A height-control valve needs a push rod that also carries its exhaust. It slides in a 5 mm guide, 7 mm long; heights count from the guide's lower end. At rest a spring below, 7.5 mm outside and 6.3 mm inside, holds it up against that end. The spring's seat must then be 1.5 mm below the datum. A rubber disc lies at −13.8 mm, behind a 4 mm hole that supply air must also pass. After 0.8 mm of travel the rod must close its exhaust on the disc, then push it 2.7 mm further. A screwed-on push button with an M4 × 0.5 thread, 4.8 mm deep, stops on the guide's top at full travel. An O-ring of 3.3 mm bore and 1 mm cord seals the rod in dry air; 900 a year.

One turned stem does both jobs if it is hollow. A 1.4 mm bore runs its whole length, and its lower tip is the vent seat. The tip is 3 mm across, which leaves a ring-shaped path in the 4 mm hole, and ends at −13 mm, 0.8 mm above the disc.

An 8 mm collar, 1.5 mm thick, stops against the guide and seats the spring, and a 5.8 mm land below it centres the coils. The shaft is 4.95 mm in the 5 mm guide. Its shoulder for the button is at 10.5 mm: the guide's 7 mm plus the full 3.5 mm of travel.

The O-ring groove, 3.3 mm in diameter and 1.4 mm wide, starts at 4.8 mm and moves down to 1.3 mm, so the ring never leaves the guide. The ring is squeezed by 15%. Above the shoulder a 4 mm peg takes the button, so the seal can be changed.

Stainless 303 cuts well for such a slender piece, and it is passivated.

CAD program (FreeCAD, mm):

```python
"""Plunger. Hollow: its tip is the vent seat. Origin on top of the collar."""

import FreeCAD as App
import Part
from FreeCAD import Vector

LEAD_IN = 0.3
NECK_TOP = 38
SEAT_Z = 17
BONNET_L = 7
PLUNGER_D = 4.95
TIP_D = 3
COLLAR_D = 8
COLLAR_T = 1.5
ARBOR_D = 5.8
ARBOR_L = 6
GROOVE_D = 3.3
GROOVE_W = 1.4
GROOVE_Z = 35.8
PEG_THREAD = 4
PEG_L = 4
EXHAUST_D = 1.4
VENT_GAP, POPPET_LIFT = 0.8, 2.7  # travel until the tip meets the disc, then how far it pushes the disc
DISC_T = 2
DISC_SQUEEZE = 0.2
PLUNGER_TRAVEL = VENT_GAP + POPPET_LIFT
BONNET_Z = NECK_TOP - BONNET_L  # the guide's lower end, 31 mm above the valve body's underside, from which these heights count
BUTTON_Z = NECK_TOP + PLUNGER_TRAVEL
DISC_Z = SEAT_Z + DISC_SQUEEZE - DISC_T
TIP_Z = DISC_Z + DISC_T + VENT_GAP
ORIGIN = Vector(0, 0, 0)
DOWN = Vector(0, 0, -1)


def relief(z):
    """A ring that cuts a groove down to GROOVE_D, from z upward."""
    base = Vector(0, 0, z)
    core = Part.makeCylinder(GROOVE_D / 2, GROOVE_W, base)
    return Part.makeCylinder(COLLAR_D / 2, GROOVE_W, base).cut(core)


shoulder = BUTTON_Z - BONNET_Z
top = shoulder + PEG_L
tip_l = BONNET_Z - TIP_Z

plunger = Part.makeCylinder(TIP_D / 2, tip_l, ORIGIN, DOWN)
plunger = plunger.multiFuse([
    Part.makeCylinder(ARBOR_D / 2, ARBOR_L, ORIGIN, DOWN),  # centres the spring
    Part.makeCylinder(COLLAR_D / 2, COLLAR_T, ORIGIN, DOWN),
    Part.makeCylinder(PLUNGER_D / 2, shoulder),
    Part.makeCylinder(PEG_THREAD / 2, top),
]).removeSplitter()
rim = [e for e in plunger.Edges if abs(e.CenterOfMass.z - top) < 0.001]
plunger = plunger.makeChamfer(LEAD_IN, rim)
for z in (GROOVE_Z - BONNET_Z, shoulder):
    plunger = plunger.cut(relief(z))
plunger = plunger.cut(Part.makeCylinder(EXHAUST_D / 2, tip_l + top, Vector(0, 0, -tip_l)))

result = plunger.removeSplitter()
Part.show(result)
```
